A drum-shaped tool head, 370 mm across, is turned by a welded handlebar. The main tube is already set; it needs a second member that ties it to a bracket on the other side.

Coordinates run from the drum's axis: x backward from a zero behind its front face, y sideways, z up. The bracket's top face is centred at (-391, 69, 189). It is square to a line that rises outward from the axis and leans back, 32° to the axis. The main tube is 22 mm in diameter, runs along x, and is to be met at (-243, -95, 261). Up to 200 N acts there along x. Leave at least 40 mm of hand room over the drum where the member crosses it. Six a year.

The bracket fixes the direction in which the member leaves, and a straight line from there misses the main tube, so it needs one bend. I let it climb to the main tube's height, 261 mm above the axis, and then cross level. Over the drum's top that leaves 65 mm for a hand.

The tube is 22 x 2.5 mm in S355, the same diameter as its partner, bent to a 45 mm centreline radius. 200 N at the joint, 190 mm from the bend, gives 38 N m and 57 MPa.

The far end is notched in a jig with a 22 mm round cut along x. At the sides it then sits close against the main tube. Above and below, it ends 8 mm short of the main tube's axis, which leaves a groove 0.6 mm wide at the inside of the wall and 2.6 mm at the outside; the weld fills it with filler rod. Paint goes on after welding.

The part in build123d (millimetres):

```python
"""Brace bar."""

from functools import cache
from math import cos, radians, sin
from build123d import *

FACE_X = -384
BAR_D, BAR_WALL, BAR_BEND, BAR_ANGLE, BAR_R = 22, 2.5, 45, 20, 278
BAR_KINK_X = -268
BAR_JOINT_X = -243
NOTCH_EAR = 8
BAR_BRACKET = (30, 15)
BAR_START_R = 201
X = Vector(1, 0, 0)
Z = Vector(0, 0, 1)
DOWN = (Align.CENTER, Align.CENTER, Align.MAX)
CUT = Mode.SUBTRACT


def at(point, out=Z, across=None):
    """A place whose z points along out."""
    return Location(Plane(origin=point, x_dir=across, z_dir=out))


def polar(r, angle):
    """A point at an angle from +y toward +x."""
    return Vector(r * sin(radians(angle)), r * cos(radians(angle)))


def xy(point):
    return point.X, point.Y


def drill(places, d, depth, lead=0):
    """Within a part: holes that go in against each place's z, with a lead-in if given."""
    with Locations(*places):
        Cylinder(d / 2, depth, align=DOWN, mode=CUT)
        if lead:
            Cone(d / 2, d / 2 + lead, lead, align=DOWN, mode=CUT)


def bent_tube(points):
    """Within a part: handlebar tube through the corner points."""
    with BuildLine(mode=Mode.PRIVATE) as path:
        FilletPolyline(*points, radius=BAR_BEND)
    with BuildSketch(Plane(origin=points[0], z_dir=points[1] - points[0]), mode=Mode.PRIVATE) as section:
        Circle(BAR_D / 2)
        Circle(BAR_D / 2 - BAR_WALL, mode=CUT)
    sweep(section.sketch, path.wire())


def bar_point(x, r, side):
    return Vector(x, *xy(polar(r, side * BAR_ANGLE)))


BAR_START_X = FACE_X - BAR_BRACKET[1] / 2
BAR_JOINT = bar_point(BAR_JOINT_X, BAR_R, -1)
BRACE_KINK = bar_point(BAR_KINK_X, BAR_R, 1)
BRACE_BAR = [bar_point(BAR_START_X, BAR_START_R, 1), BRACE_KINK, BAR_JOINT + (BRACE_KINK - BAR_JOINT).normalized() * NOTCH_EAR]


@cache
def make_brace_bar():
    with BuildPart() as part:
        bent_tube(BRACE_BAR)
        drill([at(BAR_JOINT + X * BAR_D, X)], BAR_D, 2 * BAR_D)
    return part.part


result = make_brace_bar()
```
